A small safety catch swings in a slot in the cam of a rope clamp, and this pin is its hinge. The slot is 3 mm wide between two hardened steel cheeks, each 3 mm thick with a 3.0 mm hole; their outer faces are 9 mm apart. Round each hole the cam is recessed 5.8 mm across and 1.5 mm deep, and nothing may stand above that recess, since the cam passes close between two walls. The catch is 2.5 mm thick with a 3.2 mm hole. A spring loads it with up to 44 N and the thumb with 20 N. It must not come out or rust in wet use. 30,000 a year.

The pin has to be permanent and lie below the surface on both sides, which suits a small solid rivet. The 2.9 mm shank is plain and 9 mm long, the distance across the cheeks. Loads are slight: (44 + 20) / 2 / 6.6 mm² is about 5 MPa in shear, so strength does not set the size.

The domed head is 4.6 mm across and 0.9 mm high, and the set tail 4.2 by 0.7 mm. Both sit at least 0.6 mm below the rim of their recess and leave room round them for the setting tool. Setting squeezes the cheeks, not the catch, which keeps 0.5 mm of total side play. I cold head it from stainless 304, which resists rust and is ductile enough to spin over.

The part in FreeCAD (millimetres):

```python
"""Catch rivet."""

import FreeCAD as App
import Part
from FreeCAD import Vector

BLOCK_THICK = 9
CATCH_PIVOT_D = 3
PLAY = 0.1
CATCH_HEAD = (4.6, 0.9)
CATCH_TAIL = (4.2, 0.7)
CATCH_SHANK = [((CATCH_PIVOT_D - PLAY) / 2, z) for z in (0, -BLOCK_THICK)]
head = CATCH_HEAD
shank = CATCH_SHANK
tail = CATCH_TAIL

(head_d, high), (tail_d, low), end = head, tail, shank[-1][1]
rim = (head_d / 2, high / 4)

# domed top of the head, level at the axis
rise = high - rim[1]
dome_r = (rim[0] ** 2 + rise ** 2) / (2 * rise)
dome = Part.makeSphere(dome_r, Vector(0, 0, high - dome_r))
head_solid = Part.makeCylinder(head_d / 2, 2 * high).common(dome)

shank_solid = Part.makeCylinder(shank[0][0], -end, Vector(0, 0, end))

tail_solid = Part.makeCylinder(tail_d / 2, low, Vector(0, 0, end - low))
bottom = min(tail_solid.Faces, key=lambda f: f.CenterOfMass.z)
tail_solid = tail_solid.makeFillet(0.7 * low, bottom.Edges)

result = shank_solid.multiFuse([head_solid, tail_solid]).removeSplitter()
Part.show(result)
```
